Two of these per tool, 40,000 a year, pull the halves of a tube clamp together and swing aside to open it. Take the pivot's centre as datum, in mm.

- Pivot: a 4 mm pin across a slot 8.2 wide. The slot's root is a half round of 4.1 radius, its axis along the bolt and centred 3.1 to one side of the pin.
- The bolt turns through about 210° in the slot's plane.
- It passes through an 8.2 hole or slot in the other half, whose outer face is 22.5 from the pivot.
- There an M8 wing nut, 13 high, bears on it. Two turns back must free the clamp with the nut still well engaged.
- Pull: 1.9 kN from 3 N·m on the nut, 2.4 kN in an overload.
- Used in damp vans with oily hands.

The slot's round root would foul the corners of a flat disc eye. A ball 11 mm across, flattened to 8 mm, is only 7.5 mm across at its faces and just clears the root. It is also the shape that cold heading makes easily, and at 40,000 a year that beats turning. The wire is 23MnB4, hardened after drilling and chromed.

The eye's hole is 4.2 mm for the 4 mm pin. The tip is 34 mm from the pivot, so the nut has about 10 mm of full thread when tight and 8 mm after two turns back. The thread is rolled on a 7.1 mm shank over the last 20 mm, which starts it well inside the nut's seat. At 2.4 kN the M8 thread's 36.6 mm² carries 66 MPa.

The model, in OpenSCAD:

```openscad
// Swing bolt. The tip stands at z = 0, and the eye's hole runs along y.

$fn = 96;

BOLT_D = 8;
BOLT_LENGTH = 34;
BOLT_THREAD = 20;
BOLT_POINT = 0.8;
BOLT_SHANK = 7.1;  // the blank of the rolled 6g thread
EYE_D = 11;
EYE_THICK = 8;
EYE_HOLE = 4.2;

module eye() {
    translate([0, 0, BOLT_LENGTH])
        intersection() {
            sphere(d = EYE_D);
            cube([2 * EYE_D, EYE_THICK, 2 * EYE_D], center = true);
        }
}

module eye_hole() {
    translate([0, 0, BOLT_LENGTH])
        rotate([90, 0, 0])
            cylinder(d = EYE_HOLE, h = 2 * EYE_THICK, center = true);
}

module shaft() {
    rotate_extrude()
        polygon([
            [0, 0],
            [BOLT_D / 2 - BOLT_POINT, 0],
            [BOLT_D / 2, BOLT_POINT],
            [BOLT_D / 2, BOLT_THREAD],
            [BOLT_SHANK / 2, BOLT_THREAD],
            [BOLT_SHANK / 2, BOLT_LENGTH],
            [0, BOLT_LENGTH]
        ]);
}

module bolt() {
    difference() {
        union() {
            shaft();
            eye();
        }
        eye_hole();
    }
}

bolt();
```
